Two of these, set face to face on a piston rod, make a loose coupling to a carriage. The rod end is threaded M12 × 1.25, and a thin nut, 18 mm across flats, locks each piece from outside.

Between them stands a steel lug 10 mm thick. Its slot, centred on the rod, is 20.5 mm wide and 16.5 mm high. The rod must float sideways in the slot and tilt by about a degree, yet pass on 754 N outwards and 633 N back without much lost motion. The nuts have to be tightened hard without gripping the lug.

It works in a dry hall with a little grease. Ten a year.

The nuts need a solid path that by-passes the lug. So each piece has a tail, and the two tails meet inside the slot. At 5.25 mm each they add up to 10.5 mm: the nuts clamp tail against tail, and the 10 mm lug keeps 0.5 mm of play.

The tail is 16 mm across, 0.5 mm under the slot's height, and leaves 2.25 mm of float to each side. A flange of 26 mm covers the slot even when the rod has moved over fully. Inside its chamfer it bears on about 210 mm², so 754 N make less than 4 MPa. The flange is 2.5 mm thick; above and below the slot, the nut's 18 mm flats back it up.

The bore is 12.2 mm, to slip over the thread. All of it is round, so I turn it from free-cutting steel, drill it in the same chucking, face the other end, and zinc plate it.

The model, in CadQuery:

```python
"""Float bush."""

import cadquery as cq

LUG_T = 10
FLOAT_D = 16
FLOAT_FLANGE_D = 26
FLOAT_FLANGE_T = 2.5
FLOAT_PLAY = 0.5
FLOAT_TAIL = (LUG_T + FLOAT_PLAY) / 2
FLOAT_BORE = 12.2

bush = (
    cq.Workplane("XY")
    .workplane(offset=-FLOAT_FLANGE_T)
    .circle(FLOAT_FLANGE_D / 2)
    .extrude(FLOAT_FLANGE_T)
    .faces("<Z or >Z")
    .edges()
    .chamfer(0.5)
)

tail = (
    cq.Workplane("XY")
    .workplane(offset=-FLOAT_FLANGE_T)
    .circle(FLOAT_D / 2)
    .extrude(FLOAT_FLANGE_T + FLOAT_TAIL)
    .faces(">Z")
    .edges()
    .chamfer(0.3)
)

bore = (
    cq.Workplane("XY")
    .workplane(offset=-FLOAT_FLANGE_T)
    .circle(FLOAT_BORE / 2)
    .extrude(FLOAT_FLANGE_T + FLOAT_TAIL)
)

result = bush.union(tail).cut(bore)
```
